A robot vacuum backs up to its emptying station and touches only this front piece and what it carries.

Datum: floor under the station's centre; y toward the robot, z up, in mm.
- Housing opening: ahead of y 43, z 3 to 149; at z 308 the body is 264 wide and bows forward to y 87.5, and toward the floor it leans in by 0.6° on every side, so the bow is at y 85.8 at z 149 and y 84.3 at z 3. A panel hides all above z 133.
- Docked robot: 75 high, tail face at y 82; above z 64 its lid and rim overhang to y 77.4, and its latch to y 75.4. Its port spans z 37 to 49, and its flap swings into a space 53 × 23, centred at x 0, z 45.
- A rubber lip, 3.8 high when free, must seal a 3 mm gap.
- Sprung contacts: 6 mm barrels at x ±45.2, z 70.5, collars at y 77.
- Suction tube: 25.8 outside, ending at y 62.5, z 45, where it is glued airtight to this piece.
- Infrared lamps behind, at x ±105.5, z 38, must shine through.
- The lead of the lamp in the panel comes out through the front at x 0, z 139.5, where the panel hides it.
- Screw posts: x ±60, y 57, tops z 13.
- Loads: 3.4 kg arriving at 0.29 m/s; 20 kPa of suction.
- 50,000 a year.

The lamps must shine out while the inside stays hidden. Polycarbonate in a dark tint that passes infrared does this without windows, and it is tough enough for a robot that arrives with ½ × 3.4 × 0.29² = 0.14 J each time.

A niche 164 mm wide takes the robot's tail. In it the port's bezel stands forward to y 79, and two small stops reach y 82. They take the knock and set the 3 mm gap, so the lip is squeezed by only 0.8 mm and hardly pushes the robot away.

Behind the bezel a pocket goes back to y 64.5, where the flap can swing. A 22 mm hole leads on, and two curved ribs centre the tube's end. Round turrets carry the contacts to y 77.

The piece is injection moulded and drawn toward the robot, so niche, pocket and turrets all come from one direction. Its skin is 2.3 mm thick. Forked feet slide onto the two screw posts from the front.

CAD program (CadQuery, mm):

```python
"""Fascia. The dark front that lets the beacons through, with the niche, the port's bezel and the contacts' turrets."""

import math
import cadquery as cq

WALL = 2
DRAFT = 0.6  # degrees
COVE = WALL / 2
BIG_CLEAR = 3.2
SIDES = (1, -1)  # right, left
CONTACT_ANGLE = 16.5
CONTACT_Z = 68.2
CONTACT_SEAT = (156.2, 159.2)
STATION_W = 264
STATION_D = 175
STATION_WALL = 2.5
FOOT_H = 3
LID_Z = 308
FASCIA_Y, FASCIA_Z, NICHE = 43, 149, (82, 70, 128)  # the niche's half width, the y of its back, and its top
NICHE_BLOCKS = [((-39, 39, 84, 140), 78), ((-52, 52, 80, 87), 81)]  # a block and a ledge stand over the port: x and z, and the y of the face
FASCIA_SCREWS, FASCIA_FOOT = [(60, 57), (-60, 57)], 13
PORT_Z, BEZEL_Y = 45, 79  # the height of the port's middle, and the y of the bezel's face
PORT_GAP = 3
FLAP_ROOM, FLAP_ROOM_Y = (-26.5, 26.5, PORT_Z - 11.5, PORT_Z + 11.5), 64.5  # the bin's flap opens into the port
POGOS = [(side * CONTACT_SEAT[1] * math.sin(math.radians(CONTACT_ANGLE)), CONTACT_Z + 2.3) for side in SIDES]
POGO_Y = 77
RISER_D = 26


def rect(x0, x1, y0, y1, r=0):
    sketch = cq.Sketch().push([((x0 + x1) / 2, (y0 + y1) / 2)]).rect(abs(x1 - x0), abs(y1 - y0)).reset()
    if r:
        sketch = sketch.vertices().fillet(r).reset()
    return sketch


def grown(box, by):
    return (box[0] - by, box[1] + by, box[2] - by, box[3] + by)


def discs(places, d):
    return cq.Sketch().push(places).circle(d / 2).reset()


def disc(d, at=(0, 0)):
    return discs([at], d)


def paired(body):
    """A body and its mirror image about x = 0."""
    return body.mirror("YZ", union=True)


def drafted(sketch, y0, y1, draft=DRAFT):
    """The sketch in x and z, laid at y0 and drawn out to y1; it narrows on the way, or widens if the draft is negative."""
    return cq.Workplane("XZ", origin=(0, y0, 0)).placeSketch(sketch).extrude(y0 - y1, taper=draft)


def lean(height):
    return height * math.tan(math.radians(DRAFT))


def station_body(t):
    """The front half of the station's outer form, t inside its skin."""
    x, y, r = STATION_W / 2 - t, STATION_D / 2 - t, 21 - t
    front = x - lean(2 * y - 21)  # the sides have the fascia's draft
    bow = (front**2 + 21**2) / (2 * 21)  # the radius of the front
    side = math.radians(DRAFT)  # the corner's round runs from this angle to the angle "end"
    reach = x * math.cos(side) - y * math.sin(side) - r - (y - bow) * math.sin(side)
    end = side + math.acos(reach / (bow - r))
    cx, cy = (bow - r) * math.cos(end), y - bow + (bow - r) * math.sin(end)

    sections = []
    for z in (0, LID_Z):
        inset = lean(LID_Z - z)
        (x0, y0), (x1, y1), (x2, y2) = [
            (cx + (r - inset) * math.cos(a), cy + (r - inset) * math.sin(a)) for a in (side, (side + end) / 2, end)
        ]
        sections.append(
            cq.Workplane("XY", origin=(0, 0, z))
            .moveTo(-x0 - lean(y0), 0)
            .lineTo(x0 + lean(y0), 0)
            .lineTo(x0, y0)
            .threePointArc((x1, y1), (x2, y2))
            .threePointArc((0, y - inset), (-x2, y2))
            .threePointArc((-x1, y1), (-x0, y0))
            .close()
            .val()
        )
    return cq.Workplane(obj=cq.Solid.makeLoft(sections, True))


def niche(t):
    """The recess for the robot's tail, t deeper; drawn out toward the robot."""
    recess = drafted(rect(-NICHE[0] - t, NICHE[0] + t, -20, NICHE[2] + t, 4 + t), NICHE[1] - t, 100, -3)
    for box, y in NICHE_BLOCKS:
        recess = recess.cut(drafted(rect(*grown(box, -t)), NICHE[1] - t, y - t, 1))
    return recess


def fascia_opening(play):
    return (
        cq.Workplane("YZ", origin=(-150, 0, 0))
        .placeSketch(rect(FASCIA_Y + 2 * play, 120, -10, FASCIA_Z - play, 3))
        .extrude(300)
    )


def fascia_room():
    return drafted(rect(-150, 150, FOOT_H, FASCIA_Z - 0.1), FASCIA_Y + 0.2, 100).intersect(fascia_opening(0.1))


t, (ledge, _) = STATION_WALL - 0.2, NICHE_BLOCKS[1]


def niche_corner(edge):
    """The inside corners of the niche: round its back, and where the block meets the ledge and the niche's top."""
    c, block_y = edge.Center(), NICHE_BLOCKS[0][1]
    return c.y < (NICHE[1] + block_y) / 2 + 0.5 or (abs(c.y - block_y) < 0.01 and abs(c.x) < 1)


def back_corner(edge):
    """The corners behind the skin round the niche, and those inside the block."""
    c = edge.Center()
    on_skin = 1 < c.z < FASCIA_Z and (c.y > 79.5 or (abs(c.x) > 80 and c.y > 72.5)) and not ledge[2] < c.z < ledge[3] - t
    in_block = abs(c.x) < 40 and 85 < c.z < 120 and c.y > NICHE[1]
    return on_skin or in_block


def port_corner(edge):
    c = edge.Center()
    return abs(c.x) < 60 and 10 < c.z < ledge[2] - t and any(abs(c.y - y) < 0.01 for y in (NICHE[1], NICHE[1] - t, FLAP_ROOM_Y))


recess = niche(0).edges().filter(niche_corner).fillet(COVE)
back = station_body(t).cut(niche(t)).edges().filter(back_corner).fillet(COVE)

fascia = (
    station_body(0)
    .cut(recess)
    .union(drafted(rect(-35, 35, PORT_Z - 15.5, PORT_Z + 15.5, 4), NICHE[1], BEZEL_Y, 1))
    .union(drafted(discs(POGOS, 10), NICHE[1], POGO_Y, 1))
    .cut(back)
    .intersect(fascia_room())
    .union(drafted(rect(*grown(FLAP_ROOM, WALL), 4), NICHE[1] - 1, FLAP_ROOM_Y - WALL, 1))
    .cut(drafted(rect(*FLAP_ROOM, 2), BEZEL_Y, FLAP_ROOM_Y, 1))
)
fascia = fascia.edges().filter(port_corner).fillet(COVE)  # round the port

fascia = fascia.cut(paired(drafted(rect(28.8, 33, PORT_Z - 11, PORT_Z + 11, 1), NICHE[1] - t - COVE, BEZEL_Y - WALL)))
fascia = fascia.union(paired(drafted(rect(32.5, 34.3, PORT_Z - 6, PORT_Z + 6), BEZEL_Y, BEZEL_Y + PORT_GAP, 1)))  # the robot stops on these

arcs_y = (FLAP_ROOM_Y - WALL, FLAP_ROOM_Y - WALL - 2.8)
arcs = (
    drafted(disc(RISER_D + 3.4, (0, PORT_Z)), *arcs_y, 3)
    .cut(drafted(disc(RISER_D + 0.2, (0, PORT_Z)), *arcs_y, -3))
    .intersect(drafted(rect(-20, 20, PORT_Z - 10, PORT_Z + 10), *arcs_y, 3))
)
fascia = fascia.union(arcs)  # centre the riser's end
fascia = fascia.cut(drafted(disc(RISER_D - 4, (0, PORT_Z)), FLAP_ROOM_Y - 3, FLAP_ROOM_Y + 1, 0))

# for the contacts, and for the lead of the panel's lamp
fascia = fascia.cut(drafted(discs(POGOS, 6), NICHE[1] - 3, 100, 0))
fascia = fascia.cut(drafted(disc(6.6, (0, FASCIA_Z - 9.5)), NICHE[1] - 3, 100, 0))

for x, y in FASCIA_SCREWS:  # forked feet
    fascia = fascia.union(drafted(rect(x - 6, x + 6, FASCIA_FOOT, FASCIA_FOOT + WALL), NICHE[1] - 1, y - 4, 0.5))
    fascia = fascia.cut(
        cq.Workplane("XY", origin=(x, y - 3, FASCIA_FOOT - 1)).slot2D(6 + BIG_CLEAR, BIG_CLEAR, 90).extrude(4)
    )

result = fascia
```
